Three star trackers on a satellite have to keep their directions to each other. Design the common base under them; one a year.

The lines of sight fan out at −30°, 0° and 30° from one point, which is the datum. x runs along the middle one. Each head covers 160 to 290 mm from the datum on its own line and is 70 mm wide. Underneath it has four M5 threads at 175 and 275 mm, 22 mm to either side, and two places for 4 mm dowels on the line at 175 and 275 mm. Heads are screwed on from below.

Two supports, 30 mm wide, carry the base at y = ±200, from x = 100 to 220. Each has M6 threads at x = 125 and 205 and a standing 6 mm dowel at x = 165.

The lines of sight run 35 mm above the base. Along each, a round baffle stands before the head: 50 mm across from 290 to 305 mm, widening to 100 mm across at 385 mm, and so on to 435 mm.

A head with its baffle weighs 1.7 kg. Launch: 7.5 g along y, 1 g square to the base.

What matters is that the three heads never move against each other, so they share one solid plate. It is 190 by 430 mm, which takes in every head's fixing and both supports. Left sharp, its top front edge would clear the two outer baffles by only 0.1 mm, which tolerances and launch use up. That edge therefore has a 5 mm chamfer, which leaves 1.8 mm.

The thickness follows from stiffness. At 15 mm the plate weighs 3.3 kg. Over the 400 mm between supports it has about 2.8 kN/mm, so even with all 8.4 kg at mid-span it rings near 90 Hz. The 7.5 g acts in its own plane, where it is far stiffer.

It is milled from aluminium 6061-T6 tooling plate. All dowel holes are reamed in one clamping, so the 30° angles come from the machine. The heads' pins press into 3.98 mm holes, while the supports' pins have to slide, so that the plate lifts off with its heads on. Two plain 6 mm holes wouldn't allow that: m6 pins measure 6.004 to 6.012 mm, and two round holes leave nothing for an error in the 400 mm between separate supports. So one is a 6.02 mm hole and the other a slot along y, 6.02 mm wide and 7 mm long.

Screws have clearance, 5.5 and 6.6 mm, and leave the placing to the dowels. The corners are rounded by 10 mm.

The part in OpenSCAD (millimetres):

```openscad
// Tracker plate. Each head stands on it with four screws and two dowels. Its top face is z = 0, 35 mm below the datum.

$fn = 96;

// ISO 273 medium
CLEAR_5 = 5.5;
CLEAR_6 = 6.6;
PIN_FIT = 0.02; // holes for pressed m6 pins are reamed under by this, and those for sliding ones over
TRACKER_BOLTS = 400;
FAN = [-30, 0, 30];
TRACKER_FEET = [100, 44];
BENCH_FROM = 100;
BENCH_TO = 290;
BENCH_T = 15;
BENCH_ROWS = [125, 205];
BRACKET_W = 30;
BENCH_CHAMFER = 5; // keeps the top front edge clear of the outer baffles
BENCH_SLOT = 7; // takes up an error in the distance between the supports' pins
TRACKER_FROM = 160;
TRACKER_TO = 290;
CORNER_R = 10;

eps = 0.1;

BENCH_W = TRACKER_BOLTS + BRACKET_W;
BENCH_SCREWS = [for (x = BENCH_ROWS, side = [-1, 1]) [x, side * TRACKER_BOLTS / 2]];
BENCH_DOWELS = [for (side = [-1, 1]) [(BENCH_ROWS[0] + BENCH_ROWS[1]) / 2, side * TRACKER_BOLTS / 2]];
TRACKER_X = (TRACKER_FROM + TRACKER_TO) / 2;
TRACKER_SCREWS = [for (x = [-1, 1], y = [-1, 1]) [TRACKER_X + x * TRACKER_FEET[0] / 2, y * TRACKER_FEET[1] / 2]];
TRACKER_PINS = [for (x = [-1, 1]) [TRACKER_X + x * TRACKER_FEET[0] / 2, 0]];

module holes(d, points) {
    for (p = points)
        translate(p) circle(d = d);
}

module slot(length, d) {
    hull()
        for (side = [-1, 1])
            translate([0, side * (length - d) / 2]) circle(d = d);
}

module outline() {
    translate([BENCH_FROM, -BENCH_W / 2])
        offset(r = CORNER_R) offset(delta = -CORNER_R)
            square([BENCH_TO - BENCH_FROM, BENCH_W]);
}

difference() {
    translate([0, 0, -BENCH_T])
        linear_extrude(BENCH_T)
            difference() {
                outline();
                translate(BENCH_DOWELS[1]) slot(BENCH_SLOT, 6 + PIN_FIT);
                holes(CLEAR_6, BENCH_SCREWS);
                holes(6 + PIN_FIT, [BENCH_DOWELS[0]]);
                for (turn = FAN)
                    rotate(turn) {
                        holes(CLEAR_5, TRACKER_SCREWS);
                        holes(4 - PIN_FIT, TRACKER_PINS);
                    }
            }

    // top front chamfer
    translate([BENCH_TO - BENCH_CHAMFER, 0, 0])
        rotate([0, 45, 0])
            translate([-2 * BENCH_CHAMFER, -BENCH_W / 2 - eps, 0])
                cube([4 * BENCH_CHAMFER, BENCH_W + 2 * eps, 2 * BENCH_CHAMFER]);
}
```
